- Centre of a free-running wheel on a small robot that rolls over pool floors at up to about 130 rpm.
- Turns on a fixed 4 mm stainless axle, with no lubricant but pool water and some grit.
- Runs between two fork cheeks, 17.7 mm apart at the axle.
- Carries a soft tread, 40 mm across and 16 mm wide, that must not creep off sideways.
- Worst load: 50 N, when the robot is put down on the deck full of water and rests on two wheels.
- 160,000 a year.

Acetal runs on wet stainless steel without grease and hardly swells, so the hub needs no bushing. The bore is 4.3 mm, which leaves 0.3 mm for water and grit to pass. Over the 16.6 mm length, 50 N presses with only 50/(4 × 16.6) = 0.75 MPa.

The bosses stand 0.3 mm proud of the rim on each side. While the wheel runs square they touch the cheeks before the tread does, with 1.1 mm of total end play.

The rim is 34 mm across in the middle and 32.8 mm at its faces. This crown holds the tread sideways. A 2 mm web with six ribs on each side joins rim and boss without thick sections that would sink.

It is injection moulded and parted in the middle, so both sides draw straight. The gate's mark lies on the rim, where the tread hides it.

The model, in CadQuery:

```python
"""Wheel hub."""

import cadquery as cq

WHEEL_W = 16
HUB_D = 34
AXLE_D = 4


def rib(length, thickness, root, tip, at, count):
    """Ribs along x, turned about z."""
    return (
        cq.Workplane("XY", origin=(0, 0, root))
        .polarArray(at, 0, 360, count)
        .rect(length, thickness)
        .extrude(tip - root, taper=0.6)
    )


inner, half, boss = HUB_D / 2 - 2.4, WHEEL_W / 2, AXLE_D + 0.3
bore = (AXLE_D + 0.3) / 2

# The hub's rim, crowned so that it keys the tyre.
hub = (
    cq.Workplane("XZ")
    .polyline([
        (bore, 0),
        (HUB_D / 2, 0),
        (HUB_D / 2 - 0.6, half),
        (inner, half),
        (inner - 0.2, 1),
        (boss + 0.2, 1),
        (boss, half + 0.3),
        (bore, half + 0.3),
    ])
    .close()
    .revolve(360, (0, 0, 0), (0, 1, 0))
)
hub = hub.union(rib(inner - boss + 1.6, 1.5, 0.5, half - 1, (inner + boss) / 2, 6))

# The edges where walls, ribs and boss stand on the web.
hub = hub.edges(cq.selectors.BoxSelector((-HUB_D, -HUB_D, 0.99), (HUB_D, HUB_D, 1.01))).fillet(0.5)

result = hub.mirror("XY", union=True)
```
